When a transformer relief valve opens, its disc throws up a 12.7 mm indicator pin. Design the part on the cover that guides the pin and keeps it up. Zero is the rating plate it stands on, at the pin's axis.

- Cover: a 21.3 mm hole, and M3 threads at 15.5 mm radius at 30°, 150° and 270°.
- Pin: its top rests at 42.5 mm. Above 7 mm it narrows to a 6.7 mm waist, from 19 to 34 mm at rest, so that it pushes the switch's plunger only when it rises. A thumb must push it fully home with 40 N at most. An O-ring 12.5 x 2 mm, carried by this part, grips it.
- Stop: a rubber sleeve on the pin, 18.5 mm outside, has its top at -57 mm and must meet this part after 45 mm. The disc may squeeze it 19 mm further, with about 185 N (146 mm² x 4 MPa x 19/60, rubber assumed).
- Switch: a 6 mm plunger comes in at 90°, 22 mm up, to 3.6 mm from the axis. Its plate, whose lower edge is at 2.5 mm, needs a stop at 21 mm.

Pin and guide must lift out together past the pin's 20 mm retainer. Rain, ice, -40 to 80 °C. 3,000 a year.

Nearly every face here is round about the pin, so the guide is turned from 6061-T6 bar, with the flat and screw holes milled in.

Below the seat a 21 mm pilot fills the cover's hole. It is wider than the 20 mm retainer, so guide and pin come out through the same hole. It ends at -12 mm, where the sleeve meets it after 45 mm of lift. Three M3 screws share the 185 N, about 62 N each.

The foot is 42 mm across, which puts its edge at 21 mm as the stop for the switch plate. At 5.5 mm thick it overlaps the plate's lower edge.

A 12.8 mm bore guides the pin closely up to 7 mm. In it a groove of 16.2 mm diameter squeezes the 2 mm O-ring by 0.25 mm. Holding and the 40 N are to be tested.

Above 7 mm the bore widens to 14 mm, and a flat 5 mm from the axis opens its side. The plunger enters there, and rain runs out. The tube ends at 38 mm, below the resting pin's top, so a thumb can push the pin home.

The model, in build123d:

```python
"""Pin guide."""

from math import cos, radians, sin
from build123d import *

UP = (Align.CENTER, Align.CENTER, Align.MIN)
FOOT_D, FOOT_T, GUIDE_D, GUIDE_H, GUIDE_BORE, GUIDE_SCREW_R = 42, 5.5, 19, 38, 12.8, 15.5
FLAT_Y, FLAT_FROM, GUIDE_RELIEF_D = 5, 7, 14  # the flat opens the bore to the plunger, and lets rain out of its wide upper part
FRICTION_Z, FRICTION_GROOVE = 4.5, (16.2, 2.7)  # the friction ring keeps the close bore under it dry
PILOT_D, PILOT_L = 21, 12  # wider than the retainer: guide and pin come out with the cover on


def circle_of(radius, count, start=0):
    return [(radius * cos(radians(start + 360 * k / count)), radius * sin(radians(start + 360 * k / count))) for k in range(count)]


GUIDE_HOLES = circle_of(GUIDE_SCREW_R, 3, 30)

r, pilot = GUIDE_D / 2, PILOT_D / 2
with BuildPart() as guide:
    with BuildSketch(Plane.XZ) as section:
        Polygon((0, -PILOT_L), (pilot, -PILOT_L), (pilot, 0), (FOOT_D / 2, 0), (FOOT_D / 2, FOOT_T), (r, FOOT_T), (r, GUIDE_H), (0, GUIDE_H), align=None)
        fillet(section.vertices().sort_by_distance((r, FOOT_T))[0], 1.5)
        chamfer([section.vertices().sort_by_distance(p)[0] for p in ((pilot, -PILOT_L), (FOOT_D / 2, FOOT_T), (r, GUIDE_H))], 0.5)
    revolve(axis=Axis.Z)
    with Locations((0, 0, GUIDE_H)):
        CounterBoreHole(GUIDE_BORE / 2, GUIDE_RELIEF_D / 2, GUIDE_H - FLAT_FROM)
    with Locations((0, 0, FRICTION_Z)):
        Cylinder(FRICTION_GROOVE[0] / 2, FRICTION_GROOVE[1], mode=Mode.SUBTRACT)  # O-ring 12.5 x 2
    with Locations([(x, y, FOOT_T) for x, y in GUIDE_HOLES]):
        CounterBoreHole(1.7, 3.5, 3)
    with Locations((0, FLAT_Y + r, FLAT_FROM)):
        Box(GUIDE_D, GUIDE_D, GUIDE_H, align=UP, mode=Mode.SUBTRACT)

result = guide.part
```
